Each arm of the drone ends in a navigation lamp. Design the piece that closes the arm's end and carries the lamp.

Measure along the arm from the motor's axis. The arm is a 50 mm tube that ends at 53 mm; the motor's mount covers it up to 25 mm. The lamp is a disc 42 mm across, with its two thin wires 15 mm above the tube's axis. Round it sits a clear lens with a 54 mm rim. A hollow tongue on the lens, 13 mm wide and open at the back, reaches 37.5 mm below the axis. Both stand on your outer face.

On two of the arms a hose elbow 18 mm across leaves downward at 43 mm, and a 6 mm cable at 29.5 mm, both through a slot in the tube that is open at its end. All four tubes have this slot. Your part also holds the elbow, with silicone. The same holder serves all arms. Lamp and lens weigh about 20 g, but rotor vibration, rain and spray are constant. We need 4,000 a year.

A cap that slips over the tube does both jobs: its skirt holds the tube, and its end wall is the seat for lamp and lens. I mould it in polycarbonate, which is tough under vibration. Its resistance to the spray chemicals needs a test.

The skirt starts at 26 mm, 1 mm clear of the motor's mount, so 27 mm of it laps the tube, where silicone holds it. Its bore tapers from 50.7 to 50.1 mm, which starts easily and centres at the end. The wall is about 2.5 mm, and so is the end wall, which stops on the tube at 53 mm.

A notch about 18 mm wide runs from the skirt's edge to 52 mm on the underside. It lets the holder slide on past the elbow and cable. Its end meets the elbow at 52 mm, where silicone joins the two. On the two arms without an elbow the notch leaves the slot open below, about 18 by 26 mm. Water drains there, but spray can also get in. A 7 mm hole above the axis passes the lamp's wires. It is filled with neutral-cure silicone as the lamp goes on, since spray from the notch would otherwise reach the soldered joints.

A plain round end wall wouldn't shut the lens. It would end 27.5 mm from the axis, and below it the hollow of the lens's tongue would stand open, 8.6 mm wide and about 8 mm high, so rain and spray would reach the lamp. So the end wall has a tab behind the tongue, 13 mm wide, 2.5 mm thick and down to 37.5 mm below the axis. It stays 1 mm clear of the elbow. The lens is bedded on wall and tab in the same silicone. The mould's core forms the tab's back through the notch.

The part in build123d (millimetres):

```python
"""Lamp holder. z runs along the tube from the motor's axis, and y points up; hose elbow and cable leave through the notch."""

from build123d import *

TUBE_PAST = 53
LAMP_FROM = 26
LAMP_FACE = 55.5
HOSE_X = 43
LAMP_NOTCH = [(-9.4, LAMP_FROM - 1), (9.4, LAMP_FROM - 1), (9, HOSE_X + 9, 8.9), (-9, HOSE_X + 9, 8.9)]
LENS_TAB = [(-6.5, -37.5, 6), (6.5, -37.5, 6), (6.5, -20), (-6.5, -20)]  # shuts the hollow tongue of the lens
CUT = Mode.SUBTRACT
HERE = Location()
ALONG_Y = Plane.XZ.location  # sketch in x, z; height along -y


def outline(points):
    """A polygon; a third number rounds that corner."""
    with BuildSketch() as sketch:
        Polygon(*[tuple(p[:2]) for p in points], align=None)
        for x, y, r in (p for p in points if len(p) > 2 and p[2]):
            fillet(sketch.vertices().sort_by_distance((x, y, 0))[0], r)
    return sketch.sketch


def discs(d, points=((0, 0),)):
    with BuildSketch() as sketch:
        with Locations(*points):
            Circle(d / 2)
    return sketch.sketch


def pad(sketches, z0, z1, draft=0, mode=Mode.ADD, at=HERE):
    """Extrudes from z0 to z1; the walls lean in by draft on the way."""
    solids, up = [], Vector(0, 0, z1 - z0)
    for sketch in sketches if isinstance(sketches, list) else [sketches]:
        for face in sketch.faces():
            solid = Solid.extrude(Pos(0, 0, z0) * face, up)
            if draft:
                solid = solid.draft([f for f in solid.faces() if abs(f.normal_at().Z) < 0.5], Plane((0, 0, z0), z_dir=up), draft)
            solids.append(at * solid)
    add(solids, mode=mode)


def holes(d, points, z0, z1, at=HERE):
    pad(discs(d, points), z0, z1, mode=CUT, at=at)


def turned(profile, mode=Mode.ADD, at=HERE):
    """Revolves points (radius, z) about z."""
    add(at * revolve(Plane.XZ * outline(profile), Axis.Z, mode=Mode.PRIVATE), mode=mode)


with BuildPart() as holder:
    turned([(25.35, LAMP_FROM), (28, LAMP_FROM), (27.5, LAMP_FACE, 1), (0, LAMP_FACE), (0, TUBE_PAST), (25.05, TUBE_PAST)])
    pad(outline(LENS_TAB), TUBE_PAST, LAMP_FACE, 1)
    pad(outline(LAMP_NOTCH), 0, 40, mode=CUT, at=ALONG_Y)
    holes(7, [(0, 15)], TUBE_PAST, LAMP_FACE)  # for the lamp's wires; silicone fills it

result = holder.part
```
